Six of these reach out from each withdrawable 12 kV breaker towards the fixed contacts; 3000 a year. Each carries 630 A, and 25 kA for 4 s.

Datum is the terminal's face, a 40 mm copper square with an M12 thread in its middle, 28 deep. The free end is at 110. There, ten sprung fingers grip the arm on a 35 mm diameter. They touch it between 100 and 106, and their heels reach back to 95. A slotted disc that spaces the fingers has to be clamped on the end face, together with a 24 mm washer. Once the fingers are on, insulation with a bore of 40.2 slides on over the arm from the terminal's end, and covers it up to 89.

The arm is a round bar with one step, so it is turned from copper and silver plated for its joint and its sliding contact.

A Ø13.5 bore runs right through. One long M12 screw from the free end then clamps disc, arm and terminal together, and no thread is cut in the arm itself.

The body is Ø40, as wide as the terminal's face. Between 90 and 92 it tapers to the Ø35 that the fingers need, 3 mm before their heels. The end edge has a 1 mm radius.

The Ø35 end is the weakest section: π/4 × (35² − 13.5²) = 819 mm², or 0.77 A/mm² at 630 A. A 25 kA fault of 4 s heats it by about 23 K.

The part in build123d (millimetres):

```python
"""Contact arm."""

import math
from itertools import pairwise
from build123d import *

CLEAR = {3: 3.4, 4: 4.5, 5: 5.5, 6: 6.6, 8: 9, 10: 11, 12: 13.5}
CENTRE = [(0, 0)]
PIN_D = 35
ARM_D = 40
ARM_LENGTH = 110
PLANES = {"x": Plane.YZ, "y": Plane.XZ, "z": Plane.XY}
WAYS = {"x": Vector(1, 0, 0), "y": Vector(0, 1, 0), "z": Vector(0, 0, 1)}


def point(axis, level, spot):
    return PLANES[axis].from_local_coords(tuple(spot)) + WAYS[axis] * level


def joined(turns):
    """A face through corners (one point) and arcs (three points), with straight lines between them."""
    with BuildSketch(mode=Mode.PRIVATE) as sketch:
        with BuildLine():
            for this, following in pairwise([*turns, turns[0]]):
                if len(this) == 3:
                    ThreePointArc(*this)
                if (Vector(this[-1]) - Vector(following[0])).length > 1e-6:
                    Line(this[-1], following[0])
        make_face()
    return sketch.sketch


def outline(corners):
    """A polygon of corners (u, v) or (u, v, radius)."""
    turns = []
    for k, corner in enumerate(corners):
        here = Vector(corner[:2])
        if len(corner) == 2:
            turns.append([here])
            continue
        back, ahead = ((Vector(corners[i % len(corners)][:2]) - here).normalized() for i in (k - 1, k + 1))
        half = math.acos(back.dot(ahead)) / 2
        reach, crown = corner[2] / math.tan(half), corner[2] / math.sin(half) - corner[2]
        turns.append([here + back * reach, here + (back + ahead).normalized() * crown, here + ahead * reach])
    return joined(turns)


def turned(axis, profile, spots=CENTRE, mode=Mode.ADD):
    """Revolves a profile of (radius, place along the axis) about the axis through each spot."""
    section = outline(profile)
    for spot in spots:
        origin, radial = point(axis, 0, spot), PLANES[axis].x_dir
        revolve(Plane(origin, radial, radial.cross(WAYS[axis])) * section, Axis(origin, WAYS[axis]), mode=mode)


r, bore = ARM_D / 2, CLEAR[12] / 2
with BuildPart() as part:
    turned("z", [(bore, 0), (r, 0), (r, ARM_LENGTH - 20), (PIN_D / 2, ARM_LENGTH - 18), (PIN_D / 2, ARM_LENGTH, 1), (bore, ARM_LENGTH)])

result = part.part
```
